A small bent-sheet shelf sticks out from the side of a steel column, and its outer edge must not droop when a fitter puts tools on it. Please design the support beneath it.

Take the datum where the shelf's underside meets the column wall. The underside runs 109 mm outward to the inner face of a lip, which hangs 44 mm down. The bend between them has a 3 mm inside radius. The shelf is 185 mm long, of 3 mm steel, and is welded to the wall. The support goes near one end. Below the shelf the wall is free for 300 mm. Allow 20 kg at the outer edge. It stands indoors, in some oil mist. 120 a year.

Twenty kilograms at 109 mm is only 21 N m, so handling and welding set the size more than strength does. I use one triangular rib of 6 mm S235, laser-cut and welded to wall, shelf and lip, then painted with them.

It runs 190 mm down the wall, and is welded to it over the lower 184 mm. That length turns the moment into a small pull and push along the weld. Their centres lie two thirds of the length apart, so each is 21 N m / 0.123 m, about 170 N. The bending stress at the wall is under 1 MPa.

The outer edge is 60 mm high, so it backs the lip down to its lower edge. The top outer corner has a 5 mm radius, which clears the 3 mm bend and lets the rib sit tight on both faces. The top inner corner is cut off at 45°, 6 mm along each edge, to clear the weld bead between the shelf's underside and the wall. On 3 mm sheet that bead has legs of about 3 mm, and a square corner would ride on it, 3 mm off the shelf or the wall. The lower tip ends in an 8 mm flat instead of a point, which would burn away in welding.

CAD program (build123d, mm):

```python
"""Shelf rib."""

import math
from build123d import *

SHELF_OUT = 112
SHELF_T = 3
SHELF_RIB = 190


def joined(arcs):
    """The face inside a row of corners and arcs (start, middle, end), with straight lines between them."""
    edges = []
    for (a, m, b), (following, _, _) in zip(arcs, arcs[1:] + arcs[:1]):
        if (b - a).length > 1e-6:
            edges.append(Edge.make_three_point_arc(a, m, b))
        if (following - b).length > 1e-6:
            edges.append(Edge.make_line(b, following))
    return Face(Wire(edges))


def outline(*corners):
    """A face through corners (x, y), rounded where they are (x, y, radius)."""
    points, arcs = [Vector(c[0], c[1]) for c in corners], []
    for k, (p, c) in enumerate(zip(points, corners)):
        if len(c) < 3:
            arcs.append((p, p, p))
            continue
        a, b = (points[k - 1] - p).normalized(), (points[(k + 1) % len(points)] - p).normalized()
        half = math.acos(a.dot(b)) / 2
        arcs.append((p + a * (c[2] / math.tan(half)), p + (a + b).normalized() * (c[2] / math.sin(half) - c[2]), p + b * (c[2] / math.tan(half))))
    return joined(arcs)


with BuildPart() as p:
    with BuildSketch():
        # the cut corner clears the weld between shelf and wall
        add(outline((0, -6), (-6, 0), (SHELF_T - SHELF_OUT, 0, 5), (SHELF_T - SHELF_OUT, -60), (-8, -SHELF_RIB), (0, -SHELF_RIB)))
    extrude(amount=6)

result = p.part
```
